- In each shin of a walking robot, this link carries the undriven side of knee and ankle. The axes are 36.4 mm apart. Distances are from the knee's axis, depths from the end face of the shin's bar.
- Each joint has a fixed stub, 4.7 mm across, that reaches 2.7 deep.
- The bar's end is 12 wide, from 15.4 to 21. It has two 1.6 mm pilots at 18.2, 8 apart and 7 deep. A channel 5.6 wide and 1.2 deep, with 45 degree sides, runs along its knee side.
- Two flat servo leads run up the link's rear edge and need a hold near the ankle, by a tie 2.5 wide.
- On one foot, with the weight toward this side, the link carries up to 7 N. Both joints swing at every step.
- Indoors, no lubrication; 100 a year.

The loads are small: 7 N on a stub of 4.7 mm over 2.7 mm of depth is 0.6 MPa. Plain plastic seats will do, with no bush.

The link is a flat PETG slot shape, 12 mm wide and 4 thick, rounded about both axes. Its seats are 5 mm across and 3.2 deep, which leaves 0.5 mm under the stub's end and a closed floor of 0.8 mm. A small countersink leads each stub in. The 0.3 mm of play in the seats is the price of a joint that goes together by hand.

A tongue 1.6 mm long fits the bar's channel with 0.2 mm of clearance and places the link before its two screws go in.

Between the bar and the ankle a slot of 8.4 x 4.4 mm leaves a rail 3.8 mm wide at the edge. The tie goes round that rail and the leads.

Printed flat with the seats up, its layers lie in the plane of the load.

CAD program (build123d, mm):

```python
"""Shin idler link. x runs from the knee's axis to the ankle's. z = 0 is the middle of the bar: its end face is at z = -18, and depths run from there toward -z."""

from build123d import *

CLEAR = 2.2
FIT = 0.2
LEAD_IN = 0.3
STUB_HOLE = 5
STUB_L = 3.2
FORK_W = 44
EAR_T = 4
EAR_W = 12
BAR_L = FORK_W - 2 * EAR_T
ROOT, BAR_T, BAR_R = 21, 5.6, 1.2
BAR_AT, BAR_FACE = ROOT - BAR_T / 2, ROOT - BAR_T
EAR_PITCH = 8
EAR_SCREWS = [(BAR_AT, k * EAR_PITCH / 2) for k in (1, -1)]
CHANNEL_W, CHANNEL_DEEP = 5.6, 1.2
TONGUE_L = 1.6
EAR_SLOT, EAR_SLOT_AT = (8.4, 4.4), 10.6
SHIN = 36.4


def channel_outline(fit=0):
    """The groove along the inner face of a fork's bar."""
    half, floor = CHANNEL_W / 2 - fit, CHANNEL_DEEP - fit
    with BuildSketch() as outline:
        Polygon((BAR_FACE, -half), (BAR_FACE + floor, floor - half), (BAR_FACE + floor, half - floor), (BAR_FACE, half), align=None)
        if fit:
            Rectangle(2 * ROOT, CHANNEL_W - CHANNEL_DEEP, mode=Mode.INTERSECT)
    return outline.sketch


def shin_outline():
    with BuildSketch() as outline:
        with Locations((SHIN / 2, 0)):
            SlotCenterToCenter(SHIN, EAR_W)
        with Locations(*EAR_SCREWS):
            Circle(CLEAR / 2, mode=Mode.SUBTRACT)
    return outline.sketch


def cheek_blank(outline, way):
    """A cheek on the output side (way = 1) or the far side (-1), with a tongue that finds the bar's channel."""
    inner, outermost = Plane.XY.offset(way * BAR_L / 2), -1 if way > 0 else 0
    with BuildPart() as part:
        extrude(inner * outline, EAR_T, dir=(0, 0, way))
        chamfer(faces().sort_by(Axis.Z)[outermost].outer_wire().edges(), LEAD_IN)
        extrude(inner * channel_outline(FIT), TONGUE_L, dir=(0, 0, -way))
        chamfer(edges().group_by(Axis.Z)[-1 - outermost].sort_by(Axis.X)[1:], LEAD_IN)
    return part.part


SHIN_AXES = [Location(), Location((SHIN, 0, 0), (0, 0, 180))]
outline = shin_outline()
axes = SHIN_AXES

inner = Plane.XY.offset(-BAR_L / 2)
with BuildPart() as part:
    add(cheek_blank(outline, -1))
    with Locations(inner), Locations(*axes):
        CounterSinkHole(STUB_HOLE / 2, STUB_HOLE / 2 + LEAD_IN, STUB_L, 90)
    with BuildSketch(inner):
        with Locations(axes[-1]), Locations((EAR_SLOT_AT, 0)):
            RectangleRounded(*EAR_SLOT, BAR_R)
    extrude(amount=-EAR_T, mode=Mode.SUBTRACT)

result = part.part
```
